One of two side plates forming the fixed half of crimping pliers. Its twin lies 8.2 mm behind.

Datum: crimp axis; x along the handle, y away from the moving handle (mm).

- Bears a turning Ø40 journal at the origin.
- Bears a Ø8.38 trunnion at (39.5, 15.2), pushed toward +y with 750 N. A 10 mm thick encoder sits above it from y = 22.7, then a 20 mm wide bracket from y = 28 and a Ø21 knob from y = 31.5. All lean with the trunnion, by up to 2.5°.
- A Ø3.6 stub swings at radius 39.7 from 0° to −14.8°, where this plate stops it.
- Ø3.1 rivets: (17.1, 26.8), (107.6, 6.3), (151.6, 5.3), (194.6, 3.5), (64.7, 13.6), (20.8, −25.6). Ø2.5 pins: (51.5, 3.6), (92, 9.3).
- Display at (−14.4, 38.6), turned 20°. In its axes: bezel 29.4 × 15.4; Ø2.2 buttons (14.8, −3.8), (19, −3.8); M2.5 screw (−18.2, −12.1); M2 screw (22.3, −8.6).
- Stop lug meets its partner at (75, −4.5).
- Grip channel: y −0.4 to 13.8 at x = 85; −1.7 to 8.3 at x = 200. Its catch window starts at x = 169.
- A moving plate passes 2.05 above the inner face. From x = 47 it steps down to this plate's level, where its edge lies at y = −9 when shut. It opens by 21.2° about the datum.
- Hand: 350 N at x = 170, shared with the twin.
- Dry, greased; 2,000 a year.

The moving plate allows 2.05 mm, so I use 1.9 mm sheet, which leaves 0.15 mm. Every rivet hole is countersunk so that the ends finish flush.

The two plates share the bending. At the pin hole at x = 92 that is 350 × 78 / 100 mm³ = 273 MPa, so I choose 42CrMo4, hardened and chromed. It also resists wear in the 40.06 mm bore. At 2,000 a year the contour is laser-cut, and the bearing holes are reamed.

- The slot is 4.3 mm wide for the 3.6 mm stub, and its lower end stops the stub at −14.8°.
- The edge drops to y = 22.2 under the encoder, which is thicker than the gap between the plates. That leaves 2.75 mm above the trunnion hole: 750 / (2 × 1.9 × 2.75) = 72 MPa in shear.
- The display window is 30 × 16 mm, 0.3 mm clear of the bezel all round. Both display screws thread into the plate, which saves nuts.
- A barb on the handle's inner edge catches in the grip.

The model, in FreeCAD:

```python
"""Front frame plate."""

import FreeCAD as App
import Part
from FreeCAD import Vector
from math import cos, degrees, radians, sin, tan


def polar(radius, angle):
    return (radius * cos(radians(angle)), radius * sin(radians(angle)))


def on(place, x, y, *radius):
    """A point or corner of another frame."""
    point = place.multVec(Vector(x, y, 0))
    return (point.x, point.y, *radius)


PLATE, GAP = 1.9, 8.2
INNER, OUTER = GAP / 2, GAP / 2 + PLATE
HEAD_R = 29.5
MIDLINE, HALF_JAW = -4.5, 4.5  # the stop lugs meet on the midline, this far from each plate's edge
LUG_X, LUG_R = 75, 3.2
RIVET_D = 3.1
RIVET_SINK = 4.2
PIN_D = 2.5
PIN_SINK = 3.2
HEAD_RIVET, GUIDE_PIN = (17.1, 26.8), (51.5, 3.6)
STOP_R = 33
STOP_ANGLE = -51
CARRIER_FIT = 40.06
ARM_L = 39.7
ADJUST = 14.8
TRUNNION = (39.5, 15.2)
TRUNNION_HOLE = 8.5
STUB_D = 3.6
SLOT_W = 4.3
PAWL_ANGLE = 12
PAWL_AT, PAWL_ANCHOR = polar(66.3, PAWL_ANGLE), (92, 9.3)
THROW = 0.25
THROW_ANGLE = 53
PAWL_PIN = on(App.Placement(Vector(*PAWL_AT, 0), App.Rotation()), *polar(-THROW, THROW_ANGLE))
DISPLAY = App.Placement(Vector(-14.4, 38.6, 0), App.Rotation(Vector(0, 0, 1), 20))
WINDOW = (30, 16)
WINDOW_R = 3
MODE_KEY = (14.8, -3.8)
POWER_KEY = (19, -3.8)
KEY_HOLE = 2.8
UNIT_SCREWS = {2.5: (-18.2, -12.1), 2: (22.3, -8.6)}
GRIP_X = 51.6
GRIP_WALL = 2.75
FRAME_GRIP = App.Placement(Vector(GRIP_X, MIDLINE + HALF_JAW - GRIP_WALL, 0), App.Rotation())
HANDLE = [(20, 19.5, 2), (33, 16.5, 3), (100, 14, 3.5), (149, 11, 1.5)]
HANDLE_L = HANDLE[-1][0]
END_WALL = 1.1
HANDLE_RIVETS = [(56, 9), (100, 8), (143, 6.2)]
BARB_X, BARB_L, BARB_H = 117.5, 7, 0.85  # the plates' barbs stand in two windows of each grip


def outline(corners):
    """A closed profile from corners (x, y, radius)."""
    bends = []
    for i, (x, y, r) in enumerate(corners):
        corner = Vector(x, y, INNER)
        back = (Vector(*corners[i - 1][:2], INNER) - corner).normalize()
        ahead = (Vector(*corners[(i + 1) % len(corners)][:2], INNER) - corner).normalize()
        half = back.getAngle(ahead) / 2
        start, end = corner + back * (r / tan(half)), corner + ahead * (r / tan(half))
        middle = corner + (back + ahead).normalize() * (r / sin(half) - r)
        bends.append((start, middle, end, r))
    edges = []
    for i, (start, middle, end, r) in enumerate(bends):
        edges.append(Part.LineSegment(bends[i - 1][2], start).toShape())
        if r:
            edges.append(Part.Arc(start, middle, end).toShape())
    return Part.Face(Part.Wire(edges))


def inner_edge(x):
    """The plates' inner edge in a grip."""
    return GRIP_WALL + (END_WALL - GRIP_WALL) * x / HANDLE_L


def handle_corners(grip):
    """A plate inside its grip: out along the outer edge, back past the barb and the stop lug."""
    edge = lambda x, out=0: (x, inner_edge(x) - out)
    lug, tip = LUG_X - grip.Base.x, GRIP_WALL - HALF_JAW
    corners = [*[(x, y, 20) for x, y, _ in HANDLE[:-1]], (*HANDLE[-1][:2], 3), (*edge(HANDLE_L), 3),
               (*edge(BARB_X + BARB_L - 0.2), 1), (*edge(BARB_X + 4, BARB_H), 1), (*edge(BARB_X + 0.1, BARB_H), 0.2), (*edge(BARB_X + 0.1), 0),
               (*edge(lug + LUG_R), 1), (lug + LUG_R, tip, LUG_R - 0.7), (lug - LUG_R, tip, LUG_R - 0.7), (lug - LUG_R, GRIP_WALL, 1)]
    return [on(grip, *c) for c in corners]


def hole(at, d):
    return Part.makeCylinder(d / 2, OUTER + 1, Vector(*at, 0))


def countersunk(at, d, sink):
    """A hole with a 90 degree countersink in the outer face."""
    return hole(at, d).fuse(Part.makeCone(0, sink / 2, sink / 2, Vector(*at, OUTER - sink / 2)))


FRAME_RIVETS = [HEAD_RIVET, *[on(FRAME_GRIP, *at) for at in HANDLE_RIVETS]]
FRAME_PINS = [GUIDE_PIN, PAWL_ANCHOR]
STOP_AT = polar(STOP_R, STOP_ANGLE)

lobe = [on(DISPLAY, -22, -21, 25), on(DISPLAY, -22, 14.2, 9.5), on(DISPLAY, 16.5, 14.2, 9), (16.5, 40.8, 18)]
notch = [(27.8, 40, 3), (28.7, 22.2, 1), (50.7, 22.2, 1), (51.6, 30, 1), (55, 30, 2), (62, 22, 10)]
throat = [(47.6, MIDLINE + HALF_JAW, 2), (47.4, -14, 35), (35.5, -30.5, 8)]

play = degrees((SLOT_W - STUB_D) / 2 / ARM_L)
slot_end = play - ADJUST
end_x, end_y = polar(ARM_L, slot_end)
cap_x, cap_y = polar(SLOT_W / 2, slot_end - 90)
far, near = ARM_L + SLOT_W / 2, ARM_L - SLOT_W / 2
far_end, near_end = Vector(*polar(far, slot_end), 0), Vector(*polar(near, slot_end), 0)
slot_arcs = [
    Part.Arc(Vector(far, 0, 0), Vector(*polar(far, slot_end / 2), 0), far_end),
    Part.Arc(far_end, Vector(end_x + cap_x, end_y + cap_y, 0), near_end),  # its lower end stops the stub
    Part.Arc(near_end, Vector(*polar(near, slot_end / 2), 0), Vector(near, 0, 0)),
    Part.Arc(Vector(near, 0, 0), Vector(ARM_L, SLOT_W / 2, 0), Vector(far, 0, 0)),
]
slot = Part.Face(Part.Wire([arc.toShape() for arc in slot_arcs])).extrude(Vector(0, 0, OUTER + 1))

window = Part.makeBox(*WINDOW, OUTER + 1, Vector(-WINDOW[0] / 2, -WINDOW[1] / 2, 0))
window = window.makeFillet(WINDOW_R, [e for e in window.Edges if e.BoundBox.ZLength > 1])
window.Placement = DISPLAY

plate = outline([(-HEAD_R, -HEAD_R, HEAD_R), (-HEAD_R, *lobe[0][1:]), *lobe[1:], *notch, *handle_corners(FRAME_GRIP), *throat])
plate = plate.extrude(Vector(0, 0, PLATE)).cut(slot).cut(window)

holes = [hole((0, 0), CARRIER_FIT), hole(TRUNNION, TRUNNION_HOLE)]
holes += [countersunk(at, RIVET_D, RIVET_SINK) for at in FRAME_RIVETS + [PAWL_PIN, STOP_AT]]
holes += [countersunk(at, PIN_D, PIN_SINK) for at in FRAME_PINS]
holes += [hole(on(DISPLAY, *at), KEY_HOLE) for at in (MODE_KEY, POWER_KEY)]
for d, at in UNIT_SCREWS.items():  # tapped in front
    holes.append(hole(on(DISPLAY, *at), d))
for tool in holes:
    plate = plate.cut(tool)

result = plate.removeSplitter()
Part.show(result)
```
